A slide's two parallel shafts must act as one beam and keep their distance. The web between them does both. Datum: its centre; X along the shafts, Y across.

- The shafts have flats facing each other, 8.35 mm wide, at Y ±10.5. The distance between them must hold to ±0.005 mm.
- The shafts are 200 mm long, and the web may not stand out past their ends.
- Eight No. 8 screws cross from shaft to shaft at X ±5, ±14, ±23 and ±87, at mid-height. Each clamps with 6.6 kN and may see an estimated 820 N of shear along X.
- Two 3/16 in dowels, 1 1/4 in long, cross at X ±78. They must stay put in the web while the shafts are fitted.
- Ball bushings pass along the shafts. Their openings are 12 mm high at the flats and flare outward at 30° a side.
- Dry, dusty workshops. Yearly need: 300.

Nothing runs on this piece, so mild steel flat bar is enough, sawn to 200 mm and blackened. What matters is the 21 mm width, because it sets the shafts' spacing; both edges are ground after drilling.

Thickness is held between two neighbours. It must cover the 8.35 mm flats and still pass the bushings' openings. At 10 mm it covers the flats fully and clears the openings by about 0.9 mm a side. At 12 mm it would all but touch.

The screw holes are 4.4 mm, plain clearance, because the screws hold by clamping: 6.6 kN at a friction of 0.15 resists about 1 kN, against the 820 N expected. The dowel holes are reamed 0.02 mm under the pins, so the pins are pressed in and stand out 5.4 mm each side to locate the shafts. Small countersinks at both edges start the pins straight.

The part in OpenSCAD (millimetres):

```openscad
// Web.

$fn = 96;

INCH = 25.4;
MOUTH = 0.3;  // on reamed holes
LENGTH = 8 * INCH;
RAIL_RECESS = 1.6;
RAIL_LENGTH = LENGTH - 2 * RAIL_RECESS;
WEB_T = 10;
WEB_W = 21;  // between a flat on each shaft
WEB_SCREW_X = [-23, -5, 14, 87];
WEB_HOLE_D = 4.4;
WEB_DOWEL_D = 3 / 16 * INCH;
WEB_DOWEL_X = 78;
WEB_DOWEL_PRESS_D = WEB_DOWEL_D - 0.02;
WEB_HEADS = [for (x = WEB_SCREW_X) x];
WEB_THREADS = [for (x = WEB_SCREW_X) -x];
WEB_DOWELS = [-WEB_DOWEL_X, WEB_DOWEL_X];

eps = 0.01;

// Through the web's width, along y
module hole(d) {
    rotate([90, 0, 0])
        cylinder(d = d, h = WEB_W + 2 * eps, center = true);
}

// 90 degree countersink at each end
module dowel_hole() {
    sink_r = WEB_DOWEL_D / 2 + MOUTH;
    hole(WEB_DOWEL_PRESS_D);
    for (turn = [0, 180])
        rotate([90, 0, turn])
            translate([0, 0, WEB_W / 2 - sink_r])
                cylinder(r1 = 0, r2 = sink_r + eps, h = sink_r + eps);
}

module web() {
    difference() {
        cube([RAIL_LENGTH, WEB_W, WEB_T], center = true);
        for (x = concat(WEB_HEADS, WEB_THREADS))
            translate([x, 0, 0])
                hole(WEB_HOLE_D);
        for (x = WEB_DOWELS)
            translate([x, 0, 0])
                dowel_hole();
    }
}

web();
```
